- Guards the water outlet on top of a pool robot. It lets the jet out and keeps fingers from the propeller.
- Datum: the outlet's vertical axis; heights from the pool floor, mm.
- Deck: top at 224. Its collar has a 59.8 bore at its lower edge, height 212, opening slightly upward.
- Two pairs of ribs hang 3 below the collar, on opposite sides, each pair 10.8 apart.
- Pump duct below: 58 bore, top at 208. The propeller's top is at 200.
- A 12 mm test finger must not pass.
- At least 10 m³/h flows up through it, with a swirl that tries to turn it.
- It must come out for cleaning; the collar can be reached from beneath when the robot's lid is open.
- Chlorine and sun; 20,000 a year.

The finger sets the pattern: six spokes and two hexagons leave no opening wider than 11.7 mm. The vanes are only 1.6 mm thick, to leave the jet its area, and 13.5 mm deep for stiffness. Their feet stand 13 mm over the propeller.

I mould it in ASA, which is stiff enough for thin vanes and springy enough for a snap. ABS is about as stiff and springy, but left bare it turns brittle in the sun; ASA weathers far better. A 62 mm rim rests on the deck. Below it, a skirt enters the collar and ends 0.6 mm above the duct, so the jet hardly leaks sideways.

Two tongues, 10 mm wide between 15 mm slits, carry barbs that catch 0.6 mm under the collar. Pressed in from beneath, they let go. The same barbs stand between the collar's ribs, so the swirl can't turn the grille.

The model, in FreeCAD:

```python
"""Grille, moulded in ASA for the sun. Its rim lies on the deck, and two springy tongues catch under the collar; with the lid open, they can be pressed in."""

import FreeCAD as App
import Part
from FreeCAD import Vector
from math import radians, sqrt, tan

SIDES = (-1, 1)
DRAFT = 0.7  # on walls, ribs and bosses
DECK_Z = 224
OUTLET_D = 62
COLLAR_D, COLLAR_Z, GRILLE_BARB_W = 59.8, 212, 10  # the bore that the grille snaps into
DUCT_TOP = 208
GRILLE_TOP, GRILLE_FOOT, VANE_Z = DECK_Z + 3, DUCT_TOP + 0.6, 213
SEAM = 11.4  # degrees; puts the seam of turned faces in a slit beside the tongue
ORIGIN, UP = Vector(0, 0, 0), Vector(0, 0, 1)


def lean(height, angle=DRAFT):
    return abs(height) * tan(radians(angle))


def brick(x, y, z):
    return Part.makeBox(abs(x[1] - x[0]), abs(y[1] - y[0]), abs(z[1] - z[0]), Vector(min(x), min(y), min(z)))


def block(x, y, w, l, z0, z1, angle=DRAFT):
    """A drafted block about x, y: w by l at z0, narrowing toward z1 (widening if the angle is negative)."""
    rims = []
    for z, less in ((z0, 0), (z1, lean(z1 - z0, angle))):
        dx, dy = w / 2 - less, l / 2 - less
        corners = [(-dx, -dy), (dx, -dy), (dx, dy), (-dx, dy), (-dx, -dy)]
        rims.append(Part.makePolygon([Vector(x + cx, y + cy, z) for cx, cy in corners]))
    return Part.makeLoft(rims, True, True)


def turned(corners):
    """A polygon of (r, z), turned about z."""
    points = [Vector(r, 0, z) for r, z in corners]
    face = Part.Face(Part.makePolygon(points + points[:1]))
    return face.rotated(ORIGIN, UP, SEAM).revolve(ORIGIN, UP, 360)


GRILLE_CATCH, GRILLE_R = COLLAR_Z - 0.4, COLLAR_D / 2 - 0.2
GRILLE_BORE = [(GRILLE_R - 1.1, GRILLE_TOP), (GRILLE_R - 1.5, VANE_Z), (GRILLE_R - 1.3, GRILLE_FOOT)]

r, low, high, tongue = OUTLET_D / 2, VANE_Z, GRILLE_TOP, GRILLE_BARB_W / 2
grille = turned([(GRILLE_R - 0.2, GRILLE_FOOT), (GRILLE_R, DECK_Z), (r, DECK_Z), (r, high - 0.7), (r - 0.7, high)] + GRILLE_BORE)

vanes = [block((7.5 + r - 2) / 2, 0, r - 9.5, 1.6, low, high - 0.5).rotated(ORIGIN, UP, a) for a in range(30, 390, 60)]
vanes += [block(0, size * sqrt(3) / 2, size + 0.8, 1.6, low, high - 0.5).rotated(ORIGIN, UP, a) for size in (7.5, 19) for a in range(30, 390, 60)]
grille = grille.multiFuse(vanes).removeSplitter()

barb = turned([(GRILLE_R - 0.7, GRILLE_FOOT + 0.1), (GRILLE_R - 0.25, GRILLE_FOOT + 0.1), (GRILLE_R + 0.8, GRILLE_CATCH - 0.5), (GRILLE_R + 0.8, GRILLE_CATCH), (GRILLE_R - 0.7, GRILLE_CATCH)])
barb = barb.common(brick((0, 40), (-tongue - 0.5, tongue + 0.5), (200, 230)))
grip = turned([(r - 6.2, low), (r - 4.6, low), (r - 4.8, high - 1.5), (r - 6, high - 1.5)])
grip = grip.common(block(25, -4.5, 20, 17, low - 1, high))
for a in (0, 180):  # a barb between two slits, and the curved finger grip
    grille = grille.fuse(barb.rotated(ORIGIN, UP, a))
    for s in SIDES:
        grille = grille.cut(block(r, s * (tongue + 0.8), 9, 1.6, GRILLE_FOOT - 0.1, DECK_Z - 0.2).rotated(ORIGIN, UP, a))
    grille = grille.fuse(grip.rotated(ORIGIN, UP, a)).removeSplitter()

result = grille
Part.show(result)
```
